The pan under an air conditioner's coil collects about a litre of water an hour and passes it to a 16 mm hose at the left end. Its rear edge also parts the fan's intake from its outlet, and it carries the outlet flap.

Positions are in mm: x from the middle, y from the wall, z from the unit's underside.

- Fan: 95 across, axis at y 90, z 125, from x -318 to 261. The edge should pass 3 to 6 from it.
- Coil: its lower end spans y 150 to 180 at z 76. It stands in a foam liner, which gives the floor its fall to the left.
- Chassis: flat face at y 102, pilot holes at x ±354, z 88.
- Front housing: screwed on at x 0 and ±250, z 122; its inner face there is at y 200.5. Its lower front is round, with an outside radius of 102 about y 105, z 107.1, and a 3 mm wall.
- Flap: 673 long, axis at y 158, z 39.3, turning 110 degrees. It is 2.2 thick; shut, it continues the housing's curve and ends 68 degrees below the curve's foremost line. A stepper with ears 42 apart, its shaft 10 off the line between them, drives its right end.

Yearly need: 300,000.

One HIPS moulding does all three jobs, because trough, fan edge and flap axis must keep their places relative to each other. It is pulled upward, with a slide on each of its four sides.

The trough is about 681 mm long inside. Its rear wall rises to a ridge and ends in a tongue whose flat face passes 3.5 mm from the fan. The floor can be level, since the liner gives the fall. The spigot's 12 mm bore starts at floor height, so no water stands below it.

Lugs at both ends take the chassis screws, and three raised tabs carry bosses for the housing. The left wall holds the flap's pin, and two posts at the right carry the stepper. A flap 673 mm long would sag between its ends, so a hanger with a 4 mm pin supports it near the middle. The hanger's rear edge also stops the open flap, and two small ribs stop the shut one.

The part in FreeCAD (millimetres):

```python
"""Drain pan. The wall is at y = 0 and the room at negative y, so each y of the brief has a minus here."""

import math
import FreeCAD as App
import Part
from FreeCAD import Vector

DRAFT, WALL = 0.6, 2.5
PILOT = 2.8
SMALL_PILOT = 2.3
CLEAR = 4
BOSS_D = 7
WIDTH = 780
CASE_WALL = 3
CURVE_R = 102
CURVE_Y = -105
BELLY = 2.7
CURVE_Z = CURVE_R / math.cos(math.radians(BELLY)) - CURVE_Y * math.tan(math.radians(BELLY))
FRAME_SCREWS, FRAME_SEAT_Y = [(x, 122) for x in (-250, 0, 250)], -203.5
FLAP_T = 2.2
FLAP_TO = 68
FLAP_OPEN = 110
PIVOT_ANGLE = 52
PIVOT_R = 86
PIVOT_D = 5
STEPPER_X = 346.5
STEPPER_OFFSET = 10
STEPPER_EARS = 42
MID_X = -28.5
DECK_Y = -102
PAN_X, PAN_Y, PAN_Z, PAN_RIM, TAB_W = 343.5, -192, 62, 97, 76
PAN_SCREWS = [(k * 354, 88) for k in (-1, 1)]
TONGUE_RIDGE, TONGUE_TIP = (-131, 93), (-116, 80)
SPIGOT_D = 16
SPIGOT_BORE = 12
SPIGOT_L = 14
SPIGOT = (-182, PAN_Z + WALL + SPIGOT_BORE / 2)

X, Y, Z = Vector(1, 0, 0), Vector(0, 1, 0), Vector(0, 0, 1)


def prism(outline, x, length):
    """An outline of (y, z) points, extruded from x to the right."""
    points = [Vector(x, y, z) for y, z in outline]
    return Part.Face(Part.makePolygon(points + points[:1])).extrude(X * length)


def drafted_block(at, width, depth, height, direction):
    """A block with the centre of its base at a point, narrowing along an axis.

    Width and depth run along the other two axes, in the order x, y, z.
    """
    w, d, inset = width / 2, depth / 2, height * math.tan(math.radians(DRAFT))
    block = Part.makeWedge(-w, 0, -d, -d + inset, -w + inset, w, height, d, d - inset, w - inset)
    block.Placement = App.Placement(at, App.Rotation(Y, direction))
    return block


def drafted_post(at, radius, height, direction):
    """A round post, narrowing along its direction."""
    return Part.makeCone(radius, radius - height * math.tan(math.radians(DRAFT)), height, at, direction)


def polar(origin, length, angle):
    return origin[0] + length * math.cos(math.radians(angle)), origin[1] + length * math.sin(math.radians(angle))


def on_curve(angle, r=CURVE_R):
    """A point of the round lower front, so many degrees below its foremost line."""
    return polar((CURVE_Y, CURVE_Z), r, 180 + angle)


PIVOT = on_curve(PIVOT_ANGLE, PIVOT_R)
STEPPER_AT = on_curve(PIVOT_ANGLE, PIVOT_R - STEPPER_OFFSET)
STEPPER_SCREWS = [polar(STEPPER_AT, STEPPER_EARS / 2, PIVOT_ANGLE + a) for a in (-90, 90)]


def pan_rooms():
    """The trough above the pan's floor and the outlet below it."""
    x, sump, (y, z) = PAN_X - 3, (-174, PAN_Z), TONGUE_RIDGE
    above = [
        (PAN_Y + WALL - 0.3, 140),
        (PAN_Y + WALL + 0.5, PAN_Z + WALL),
        (sump[0], PAN_Z + WALL),
        (y - 3, 74),
        (y - 1.6, z),
        TONGUE_RIDGE,
        TONGUE_TIP,
        (-90, TONGUE_TIP[1]),
        (-90, 140),
    ]
    below = [
        (-210, PAN_Z),
        sump,
        (y - 0.6, 72),
        (y + 0.7, z - 4),
        (TONGUE_TIP[0] - 1.6, TONGUE_TIP[1] - 2),
        TONGUE_TIP,
        (-90, TONGUE_TIP[1]),
        (-90, 0),
        (-210, 0),
    ]
    rooms = []
    for outline, start, height, direction in ((above, 145, 133, -Z), (below, -5, 117, Z)):
        ends = drafted_block(Vector(0, -150, start), 2 * (x + 0.8), 140, height, direction)
        rooms.append(prism(outline, -WIDTH / 2, WIDTH).common(ends))
    return rooms


edge = on_curve(FLAP_TO, CURVE_R - FLAP_T)
stop = polar(PIVOT, math.dist(edge, PIVOT), math.degrees(math.atan2(edge[1] - PIVOT[1], edge[0] - PIVOT[0])) + FLAP_OPEN)

arc = [on_curve(a, CURVE_R - CASE_WALL - 1.5) for a in (34, 55, 80)]
curve = Part.Arc(*[Vector(-PAN_X, *p) for p in arc]).toShape()
lines = Part.makePolygon([
    Vector(-PAN_X, *p)
    for p in (
        arc[2],
        (DECK_Y, arc[2][1] + 2),
        (DECK_Y, PAN_RIM),
        (PAN_Y, PAN_RIM),
        (PAN_Y, PAN_Z),
        arc[0],
    )
])
pan = Part.Face(Part.Wire([curve] + lines.Edges)).extrude(X * 2 * PAN_X)
for x, z in FRAME_SCREWS:
    pan = pan.fuse(drafted_block(Vector(x, PAN_Y + 1.5, PAN_RIM), TAB_W, 5, z - PAN_RIM + 6, Z))
for room in pan_rooms():
    pan = pan.cut(room)
pan = pan.cut(Part.makeBox(WIDTH, 5, 140, Vector(-WIDTH / 2, PAN_Y - 5, 0)))
for x, z in FRAME_SCREWS:
    pan = pan.fuse(drafted_post(Vector(x, PAN_Y, z), BOSS_D / 2, PAN_Y - FRAME_SEAT_Y - CASE_WALL, -Y))
for x, z in FRAME_SCREWS:
    pan = pan.cut(Part.makeCylinder(PILOT / 2, 20, Vector(x, -205, z), Y))

# stops of the shut flap
flap_sweep = Part.makeCylinder(CURVE_R - FLAP_T, WIDTH, Vector(-WIDTH / 2, CURVE_Y, CURVE_Z), X)
for k in (-1, 1):
    rib = drafted_block(Vector(k * 301.5, PAN_Y, PAN_Z + 4), 3, 8, 8, -Y)
    pan = pan.fuse(rib.common(flap_sweep))

below_deck = Part.makeBox(WIDTH, 18, 140, Vector(-WIDTH / 2, DECK_Y - 18, 0))
for x, z in PAN_SCREWS:
    ear = drafted_block(
        Vector(math.copysign(PAN_X, x), DECK_Y + (2 - WALL - 0.1) / 2, z),
        WALL + 2.1,
        17,
        17,
        X * math.copysign(1, x),
    )
    pan = pan.fuse(ear.common(below_deck))
for x, z in PAN_SCREWS:
    pan = pan.cut(Part.makeCylinder(CLEAR / 2, 4, Vector(x, DECK_Y, z), -Y))

# left end: drain spigot and seat of the flap's pin
pan = pan.fuse(drafted_post(Vector(-PAN_X, *SPIGOT), (SPIGOT_D + 0.2) / 2, SPIGOT_L, -X))
pan = pan.cut(drafted_post(Vector(-PAN_X - SPIGOT_L, *SPIGOT), (SPIGOT_BORE + 0.2) / 2, SPIGOT_L + 3.2, X))
pan = pan.fuse(drafted_post(Vector(-PAN_X, *PIVOT), 5, 4, -X))
pan = pan.cut(Part.makeCylinder((PIVOT_D + 0.1) / 2, 7, Vector(-PAN_X - 4, *PIVOT), X))

# right end: posts for the stepper
for at in STEPPER_SCREWS:
    pan = pan.fuse(drafted_post(Vector(PAN_X, *at), 3.2, STEPPER_X - PAN_X, X))
for at in STEPPER_SCREWS:
    pan = pan.cut(Part.makeCylinder(SMALL_PILOT / 2, 6, Vector(STEPPER_X, *at), -X))
pan = pan.cut(Part.makeCylinder((PIVOT_D + 1) / 2, 4, Vector(PAN_X, *PIVOT), -X))

# hanger with the flap's middle pin; its rear edge stops the open flap
hanger = prism(
    [
        (PIVOT[0] - 7, PAN_Z + 3),
        polar(PIVOT, 5, 190),
        polar(PIVOT, 5, 250),
        polar(PIVOT, 5, 320),
        stop,
        (stop[0] + 4, 72),
        (stop[0], 71),
    ],
    MID_X - 3,
    6,
).common(drafted_block(Vector(MID_X, -150, 75), 3, 60, 50, -Z))
pan = pan.fuse(hanger)
pan = pan.fuse(Part.makeCylinder(2, 6, Vector(MID_X, *PIVOT), X))

result = pan.removeSplitter()
Part.show(result)
```
